Design one half of the beam that carries a track's wheels. Two halves meet on the beam's centreline, and the same part, turned end for end, must serve as both. We need 800 a year, for outdoor use.

Measure from the middle of the beam's top face:
- End wheels, 150 mm across and 83 mm wide, run inside the beam on 20 mm axles, 408 mm to each end and 118 mm down. A kerb can put 4,900 N on one.
- A 25.4 mm pivot tube crosses 40 mm down.
- Bogie spacers, 28 mm across, have their axes 118 mm down. They must rise 32 mm and then stop against the beam.
- A top roller, 140 mm across and 24 mm wide, has its axis 60 mm toward one end and 66.5 mm up.
- A tensioner foot, 51 mm wide, needs flat support from 233 to 390 mm toward the other end.
- Cross members meet the outside face of the flank toward the machine's middle, 50 mm from the centreline.

The wheel has to sit between two flanks, so this half is an L: a top and one flank, laser-cut from 6.35 mm S235 and folded once with an 8 mm inside radius. The flank's inner face is 43.65 mm from the centreline, which leaves 2 mm beside the wheel.

The flank is 72 mm deep. A spacer that has risen 32 mm has its top at 118 - 32 - 14 = 72 mm, so this edge is the bogie's stop. Only at the ends does the flank drop into legs for the axles. Each leg ends in a 26 mm radius round a 20.3 mm hole. The axle's full diameter reaches 4.85 mm into it, so at 4,900 N shared by two plates the hole bears 25 MPa; the leg's bending needs a test.

The roller dips 3.5 mm below the top face, so the top's inner edge has a recess 208 mm long and 23 mm deep. A second one mirrors it, because the part is also used turned round. Both end 229 mm from the middle, just short of the tensioner's foot. The pivot hole is 25.6 mm.

The part in CadQuery (millimetres):

```python
"""Side plate. One half of a side beam; its outline is dressed, all but the seam."""

from math import acos, atan2, cos, degrees, dist, radians, sin
import cadquery as cq

PLATE = 4.76
THICK = 6.35
BEND_R = 8
EDGE_BREAK = 0.3  # brushed or filed on the pieces that are too long for the tumbler; the laser cuts them square (dressed=False)
BAND_T, LUG_H = 20, 15  # the rubber track under the wheels: its band and its lugs
TRACK_T = BAND_T + LUG_H
WHEEL_R = 75
AXLE_Z = TRACK_T + WHEEL_R
END_WHEEL_Y = 408
BEAM_TOP, PIVOT_Z = 228, 188  # the pivot's hole keeps two thicknesses from the fold
BEAM_W, BEAM_L, BEAM_DEPTH = 100, 780, 72
LEG_R, LEG_SHOULDER, LEG_ROOT_Y, LEG_ROOT_R = 26, 15, 335, 25
SLOT_Y, SLOT_L, SLOT_W = 125, 208, 46  # the top roller dips into one of the two, which one depends on how the half is turned
AXLE_HOLE = 20.3
PIVOT_HOLE = 25.6


def polar(centre, r, angle):
    return centre[0] + r * cos(radians(angle)), centre[1] + r * sin(radians(angle))


def normals(circles):
    """For a belt laid anticlockwise round circles (u, v, r): the outward normal of the straight that leaves each."""
    return [degrees(atan2(b[1] - a[1], b[0] - a[0]) - acos((a[2] - b[2]) / dist(a[:2], b[:2]))) for a, b in zip(circles, circles[1:] + circles[:1])]


def belt(circles, plane="XY"):
    """The outline of that belt. r = 0 is a corner, a negative r a hollow."""
    leaving = normals(circles)
    outline = cq.Workplane(plane).moveTo(*polar(circles[0], circles[0][2], leaving[-1]))
    for k, here in enumerate(circles):
        ahead, start, end = circles[(k + 1) % len(circles)], leaving[k - 1], leaving[k]
        if here[2]:
            middle = start + (end - start) % 360 / 2 - (180 if here[2] < 0 else 0)
            outline = outline.threePointArc(polar(here, here[2], middle), polar(here, here[2], end))
        outline = outline.lineTo(*polar(ahead, ahead[2], end))
    return outline.close()


def half_channel(width, depth, t, r):
    """Half of a bent U, its back on the XZ plane's x axis, its leg toward -z."""
    return (
        cq.Workplane("XZ")
        .lineTo(width / 2 - r - t, 0)
        .tangentArcPoint((r + t, -r - t))
        .lineTo(width / 2, -depth)
        .lineTo(width / 2 - t, -depth)
        .lineTo(width / 2 - t, -r - t)
        .tangentArcPoint((-r, r))
        .lineTo(0, -t)
        .close()
    )


dressed = True

# The whole beam is too deep for the brake: it is two folded halves, welded along the middle
top, axle_z, root_z = BEAM_L / 2, AXLE_Z - BEAM_TOP, -BEAM_DEPTH - LEG_ROOT_R
half = [(LEG_ROOT_Y, root_z, -LEG_ROOT_R), (END_WHEEL_Y, axle_z, LEG_R), (top, -LEG_SHOULDER, 0), (top, PLATE, 0)]
side = belt(half + [(-y, z, r) for y, z, r in reversed(half)], "YZ").extrude(BEAM_W, both=True)
holes = (
    cq.Workplane("YZ")
    .pushPoints([(-END_WHEEL_Y, axle_z), (END_WHEEL_Y, axle_z)])
    .circle(AXLE_HOLE / 2)
    .pushPoints([(0, PIVOT_Z - BEAM_TOP)])
    .circle(PIVOT_HOLE / 2)
    .extrude(BEAM_W)
)
slots = cq.Workplane("XY").pushPoints([(0, -SLOT_Y), (0, SLOT_Y)]).slot2D(SLOT_L, SLOT_W, 90).extrude(-THICK)
beam = (
    half_channel(BEAM_W, BEAM_TOP, THICK, BEND_R)
    .extrude(BEAM_L, both=True)
    .intersect(side)
    .cut(holes)
    .cut(slots)
)
if dressed:
    # flanks, backs and the two faces of the bend
    skin = [face for kind in ("|X", "|Z", "%CYLINDER") for face in sorted(beam.faces(kind).vals(), key=lambda f: f.Area())[-2:]]
    outline = [e for face in skin for e in face.outerWire().Edges()]
    rim = [e for e in outline if sum(e.isSame(other) for other in outline) == 1 and e.Center().x > EDGE_BREAK]
    beam = beam.newObject(rim).chamfer(EDGE_BREAK)

result = beam
```
